A tilting platform stands on three balls. Each ball needs a stem that joins it to the platform and can be changed.

Origin at the ball's centre, z up to the platform.
- The ball is 3 mm and rests in a hard 90 degree cone, whose axis leans 30 degrees from upright.
- A spring fork holds it down with 6 N. Its slot is 2 mm wide, and its far face is 1.5 mm from the ball's centre along the cone's axis. The stem passes through this slot and must stay clear with the platform tilted 15 degrees any way.
- The platform's underside is at z = 4.8, with a round recess 4 mm wide and 0.46 mm deep.
- A flat steel bar with a 3.2 mm hole is slipped over the ball and screwed against that underside. It is the only thing that holds the stem.

Loads: 2.5 N along the stem, and 2 N across it at full tilt. 180 a year. Wear at the ball would show as lost position.

Everything must pass the bar's 3.2 mm hole except the part that it grips. So the stud has a 3 mm ball, a neck, a 2.8 mm collar, and a 3.95 mm flange at the end. The flange is 0.5 mm thick in a 0.46 mm recess. It stands 0.04 mm proud, and the bar clamps it before touching the platform. The flange's back is therefore ground to 0.01 mm.

The neck is the narrow point. At 15 degrees of side tilt its axis is 0.46 mm off the slot's middle, and a straight 1.2 mm neck would touch the fork. It tapers from 1.2 mm at the collar to 0.77 mm near the ball, which leaves about 0.1 mm. There 2 N at 1.8 mm gives 3.6 / 0.045 = 80 MPa. Fillets of 0.5 mm ease both ends.

The stud is turned in one piece from 420 stainless, hardened against wear in the cone, and the ball is then ground.

The model, in FreeCAD:

```python
"""Ball stud."""

import math

import FreeCAD as App
import Part
from FreeCAD import Vector

BALL_D = 3
BALL_DROP = 6.8
NECK_D, NECK_TAPER, NECK_R, COLLAR_D, COLLAR_H = 1.2, 7, 0.5, 2.8, 1.2  # the neck tapers from the collar to the ball, so that it clears the fork at full tilt
FLANGE_SEAT_D, FLANGE_PLAY, FLANGE_H, FLANGE_PROUD = 4, 0.05, 0.5, 0.04  # the stud's ground flange stands proud of its seat in the platform, and the holder clamps it
NOTCH_ROOF = 2
STUD_H = BALL_DROP - NOTCH_ROOF - FLANGE_PROUD  # from the ball's centre to the flange

ball_r = BALL_D / 2
collar_r = COLLAR_D / 2
flange_r = (FLANGE_SEAT_D - FLANGE_PLAY) / 2
neck_top = STUD_H - COLLAR_H
taper = math.radians(NECK_TAPER)

# the neck's flank: its direction, its outward normal, and the line NECK_R outside it that holds the fillets' centres
along = Vector(math.sin(taper), 0, math.cos(taper))
normal = Vector(math.cos(taper), 0, -math.sin(taper))
offset = Vector(NECK_D / 2, 0, neck_top).dot(normal) + NECK_R

# fillet between ball and neck
low = normal * offset + along * math.sqrt((ball_r + NECK_R) ** 2 - offset ** 2)
low_start = low * (ball_r / (ball_r + NECK_R))
low_end = low - normal * NECK_R
low_mid = low + (low_start + low_end - low * 2).normalize() * NECK_R

# fillet between neck and collar
high_z = neck_top - NECK_R
high = Vector((offset + high_z * math.sin(taper)) / math.cos(taper), 0, high_z)
high_start = high - normal * NECK_R
high_end = high + Vector(0, 0, NECK_R)
high_mid = high + (high_start + high_end - high * 2).normalize() * NECK_R

bottom = Vector(0, 0, -ball_r)
half = Part.Wire([
    Part.Arc(bottom, Vector(ball_r, 0, 0), low_start).toShape(),
    Part.Arc(low_start, low_mid, low_end).toShape(),
    Part.LineSegment(low_end, high_start).toShape(),
    Part.Arc(high_start, high_mid, high_end).toShape(),
    Part.makePolygon([
        high_end,
        Vector(collar_r, 0, neck_top),
        Vector(collar_r, 0, STUD_H),
        Vector(flange_r, 0, STUD_H),
        Vector(flange_r, 0, STUD_H + FLANGE_H),
        Vector(0, 0, STUD_H + FLANGE_H),
        bottom,
    ]),
])
stud = Part.Face(half).revolve(Vector(0, 0, 0), Vector(0, 0, 1), 360)

result = stud
Part.show(result)
```
